The aft edge of a boat's solar panel is lowered onto the deck and slid 24 mm forward, and two catches must then hold it down against waves, 150 N each. With zero at a catch's aft screw and the deck's top, the panel frame's underside is 14 mm up and offers M4 screws at 0 and 28 forward; the deck is 6 thick, with a slot 17 wide from 37 aft to 13 forward, its corners rounded to a radius of 4.5, and a lip below it closes the slot's last 3 mm aft. The catch works in salt and sun beside a polyethylene deck that grows with heat, and 200 are needed a year.

Sliding is the only motion available, so the catch is a hook whose toe runs under the deck. I mill it as one flat outline from 15 mm black acetal, which slides on polyethylene and doesn't corrode. Natural acetal would turn brittle in the sun.

The upper block fills the 14 mm between deck and frame and takes both M4 threads. A leg 16 mm long passes the slot, and the toe reaches 18 mm forward of it. Set back by 24 mm, leg and toe both fit through the slot.

Once home, the toe lies 0.3 mm under the deck, with 7 mm of flat overlap and a sloped tip that finds the edge. Bearing is 150 / (7 x 15) = 1.4 MPa. The toe is 13.7 mm thick, and bending at its root is about 3 MPa. The leg stops 5 mm short of the slot's end, but its edges meet the slot's rounded corners after 3.3 mm, so the deck can move that far. If the gap over the toe ended at the leg's face, though, its two corners would take nearly all of that: a 6 mm cutter leaves a radius of 3 mm in them, and only 0.3 mm of that room. So the gap runs 3 mm into the leg, and its corners have the cutter's radius there. The leg is still 13 mm long at its narrowest, and bears about 7 MPa. The corner behind the leg can keep the cutter's radius.

The part in FreeCAD (millimetres):

```python
"""Panel hook. Its toe slides under the deck and holds the panel's aft end down; x is forward, y up."""

import FreeCAD as App
import Part
from FreeCAD import Vector

DECK_T = 6
SPACER_H = 14
HOOK_T = 15
HOOK_SCREWS = (0, 28)
DOWN = Vector(0, 0, -1)
PITCH = {3: 0.5, 4: 0.7, 5: 0.8, 6: 1, 8: 1.25, 10: 1.5}


def tapped(d, depth):
    """A blind tapped hole below z = 0, with the core drilled two and a half pitches further."""
    hole = Part.makeCylinder(d / 2, depth, Vector(0, 0, 0), DOWN)
    core = Part.makeCylinder(round(d - PITCH[d] + 0.01, 1) / 2, depth + 2.5 * PITCH[d], Vector(0, 0, 0), DOWN)
    return hole.fuse(core).removeSplitter()


HOOK_HOLE_PLACES = [
    App.Placement(Vector(x, SPACER_H, HOOK_T / 2), App.Rotation(Vector(1, 0, 0), -90)) for x in HOOK_SCREWS
]


def hook_outline():
    toe = -DECK_T - 0.3
    points = [(-20, 0), (-8, 0), (-8, -20), (26, -20), (26, toe - 3), (20, toe), (5, toe), (5, 0), (38, 0), (38, SPACER_H), (-20, SPACER_H)]
    return Part.Face(Part.makePolygon([Vector(x, y, 0) for x, y in points + points[:1]]))


hook = hook_outline().extrude(Vector(0, 0, HOOK_T))
corners = [
    e for e in hook.Edges
    if abs(e.CenterOfMass.x - 5) < 0.1 and abs(e.CenterOfMass.z - HOOK_T / 2) < 0.1
]
hook = hook.makeFillet(3, corners)  # a 6 mm cutter's radius
for place in HOOK_HOLE_PLACES:
    hook = hook.cut(tapped(4, SPACER_H).transformed(place.toMatrix()))

result = hook
Part.show(result)
```
